In a storage rack for wafer pods, a landing pod presses a sprung button that blocks a light beam. Design the upper half of this sensor's housing. Measure z from the housing's underside, x and y from its middle.

- Lower half: 52 x 60 mm (x, y), corners R6, top at z 9. Locating ribs, 1.5 mm high, fill y -13.5 to -12 (x ±23.8) and y 26.4 to 27.9 (x ±18).
- Circuit board: top at z 6.1. Clamp it at x ±17.5, y 5, over 3.4 mm holes through board and lower half.
- Button: 14 mm diameter, at x 0, y 11, sliding 5 mm. Stop its 17 mm collar at z 16 against 1.1 N.
- Mounting: M5 screws, heads 9.5 mm, at x ±17.5, y -21.5, on 7 mm steel sleeves ending at z 12.
- Seated pods come down to z 26.9; stay below z 24.
- Hand load: 250 N.
- Cleanroom, wiped with alcohol and water.
- 1200 a year.

The cover must close the housing, guide the button and clamp the board. At 1200 a year, one PC-ABS moulding does all three. Everything draws straight up or down, so the mould needs no slides.

Walls and roof are 2 mm thick, with 1° of draft. The roof's top lies at z 20, 6.9 mm below the lowest seated pod. The side walls and screw wells fit round the lower half's ribs, which locate the cover.

The button's guide reaches 2 mm below the roof, which makes it 4 mm long. Its 14.4 mm bore leaves 0.2 mm a side, and its lower end stops the collar at z 16.

Two bosses reach down to the board. Their 2.4 mm pilot holes take tapping screws from below and end under the roof, which stays unbroken there.

The 12 mm wells sink the mounting screws' heads. Their floors lie level with the sleeves, which pass through 7.2 mm holes, so steel takes the clamping force. The hand load is to be tested.

The part in build123d (millimetres):

```python
"""Sensor cover."""

from math import radians, tan
from build123d import *

SENSOR_L, SENSOR_W, SENSOR_H, SENSOR_R = 52, 60, 20, 6
SEAM_Z, SKIN, DRAFT, BLEND = 9, 2, 1, 0.8
TUB_Y = 5
SENSOR_SCREWS, WELL_D, WELL_Z = [(-17.5, -21.5), (17.5, -21.5)], 12, 12
BUTTON_Y = 11
BUTTON_D = 14
CASE_SCREWS = [(-17.5, TUB_Y), (17.5, TUB_Y)]
CASE_PILOT = 2.4
CASE_BOSS = 6
SLEEVE_HOLE = 7.2
COLLAR_Z = 14.5
COLLAR_T = 1.5
PLAY = 0.4
BOARD_T = 1.6
BOARD_Z = 4.5
UP = (Align.CENTER, Align.CENTER, Align.MIN)


def facing(origin, way):
    """A place on a face, with z along its outward normal."""
    return Plane(origin, z_dir=way).location


def slope(height, angle=DRAFT):
    return height * tan(radians(angle))


def drafted(places, diameter, start, end, angle=DRAFT):
    """Round bosses or core pins that narrow from the height start to the height end."""
    with BuildPart() as cones:
        with Locations(*[facing((x, y, start), (0, 0, end - start)) for x, y in places]):
            Cone(diameter / 2, diameter / 2 - slope(abs(end - start), angle), abs(end - start), align=UP)
    return cones.part


roof, button = SENSOR_H - SKIN, [(0, BUTTON_Y)]
with BuildPart() as cover:
    with BuildSketch(Plane.XY.offset(SEAM_Z)):
        RectangleRounded(SENSOR_L, SENSOR_W, SENSOR_R)
    extrude(amount=SENSOR_H - SEAM_Z, taper=DRAFT)
    fillet(cover.edges().group_by(Axis.Z)[-1], BLEND)
    with BuildSketch(Plane.XY.offset(SEAM_Z)):
        RectangleRounded(SENSOR_L - 2 * SKIN, SENSOR_W - 2 * SKIN, SENSOR_R - SKIN / 2)
    extrude(amount=roof - SEAM_Z, taper=DRAFT, mode=Mode.SUBTRACT)
    fillet(cover.edges(Select.LAST).group_by(Axis.Z)[-1], BLEND)
    # Wells for the two fixing screws
    add(drafted(SENSOR_SCREWS, WELL_D + 2 * SKIN, roof, SEAM_Z))
    add(drafted(SENSOR_SCREWS, WELL_D, SENSOR_H, WELL_Z), mode=Mode.SUBTRACT)
    with Locations(*SENSOR_SCREWS):
        Hole(SLEEVE_HOLE / 2)
    # The button's guide, whose lower end stops the collar
    add(drafted(button, BUTTON_D + 2 * SKIN, roof, COLLAR_Z + COLLAR_T))
    add(drafted(button, BUTTON_D + PLAY, COLLAR_Z + COLLAR_T, SENSOR_H, DRAFT / 2), mode=Mode.SUBTRACT)
    # Bosses that clamp the board
    add(drafted(CASE_SCREWS, CASE_BOSS, roof, BOARD_Z + BOARD_T, DRAFT / 2))
    add(drafted(CASE_SCREWS, CASE_PILOT, BOARD_Z + BOARD_T, roof, DRAFT / 2), mode=Mode.SUBTRACT)

result = cover.part
```
